- An earth conductor up the cable wireway of a motor control cabinet. It joins three slide-out starters and their motor cables' earth wires to the cabinet's main earth bar.
- All joints lie on one upright line; heights are from the floor.
- 155: M8 bolt to the main earth bar's front face.
- 400: M5 thread in a steel plate that starts at 345. The plate's front face is flush with the earth bar's.
- 680, 980, 1280: feet of copper blades, 30 mm high, on the riser's front. Their M8 bolts pass through the plate to nuts behind it.
- 570, 870, 1170: M6 ring lugs on earth wires of up to 16 mm². These are worked from the front alone; the plate has 9 mm holes behind them.
- Room: 41 mm to the left of the line and 30 mm to the right.
- It carries current only in an earth fault, until a breaker trips.
- 400 cabinets a year, indoors.

The earth bar and the steel plate are flush, so the riser can be a straight flat bar with no bend. I saw it from 30 x 5 mm copper, 1,160 mm long, then drill and tap it.

- At 30 mm wide it gives each blade's foot a joint of 30 x 30 mm.
- At an M8 hole (30 - 9) x 5 = 105 mm² is left. That is over six times the largest earth wire, 16 mm², so the riser isn't the weak link in a fault.
- The three lug holes are tapped M6 in the copper itself, so a lug can be fitted from the front with no nut behind the plate. 5 mm gives five turns of thread, and the screws' tips run on into the plate's holes.
- The blades' bolts also clamp the riser to the plate. One M5 screw at 400 holds it while the blades are fitted.

The part in build123d (millimetres):

```python
"""Earth riser. y runs up from the main earth bar's bolt, 155 above the floor; x = 0 is the line of the joints, and the back lies on z = 0."""

from build123d import *

BODY_H = 2350
PLINTH_H = 130
TOP = PLINTH_H + BODY_H
CLEAR = {3: 3.4, 4: 4.5, 5: 5.5, 6: 6.6, 8: 9, 10: 11, 12: 13.5}  # clearance holes, ISO 273
FRAME_TOP = TOP - 5
FRAME_Z = (PLINTH_H + FRAME_TOP) / 2
MEMBER_ZS = (155, 480, FRAME_Z, 2125, 2450)
SILL_TOP = PLINTH_H + 40
BAYS = {"top": (2180, TOP), "metering": (1380, 2180), "unit 1": (1070, 1370), "unit 2": (770, 1070), "unit 3": (370, 770),
        "bottom": (SILL_TOP, 370), "wireway": (SILL_TOP, TOP)}  # from seam to seam
UNITS = ("unit 1", "unit 2", "unit 3")
UNIT_TOPS = [BAYS[name][1] for name in UNITS]
EARTH_W, EARTH_T, EARTH_X, EARTH_TOP = 30, 5, 235, 1300
EARTH_SCREW = (EARTH_X, 400)
EARTH_TERMINALS = [(EARTH_X, top - 200) for top in UNIT_TOPS]  # for the earth wires of the motor terminals
BLADE_DROP = 90
BLADE_BOLTS = [(EARTH_X, top - BLADE_DROP) for top in UNIT_TOPS]
CUT = Mode.SUBTRACT


def block(xs, ys, zs, mode=Mode.ADD):
    """A box between the limits."""
    with Locations((sum(xs) / 2, sum(ys) / 2, sum(zs) / 2)):
        Box(abs(xs[1] - xs[0]), abs(ys[1] - ys[0]), abs(zs[1] - zs[0]), mode=mode)


def rod(d, z0, z1, at=((0, 0),), mode=Mode.ADD):
    """Cylinders along z."""
    with Locations(*[(x, y, (z0 + z1) / 2) for x, y in at]):
        Cylinder(d / 2, abs(z1 - z0), mode=mode)


foot = MEMBER_ZS[0]
with BuildPart() as bar:
    block((-EARTH_W / 2, EARTH_W / 2), (-EARTH_W / 2, EARTH_TOP - foot), (0, EARTH_T))
    rod(CLEAR[8], 0, EARTH_T, [(0, 0)] + [(0, z - foot) for _, z in BLADE_BOLTS], CUT)
    rod(CLEAR[5], 0, EARTH_T, [(0, EARTH_SCREW[1] - foot)], CUT)
    rod(6, 0, EARTH_T, [(0, z - foot) for _, z in EARTH_TERMINALS], CUT)  # tapped

result = bar.part
```
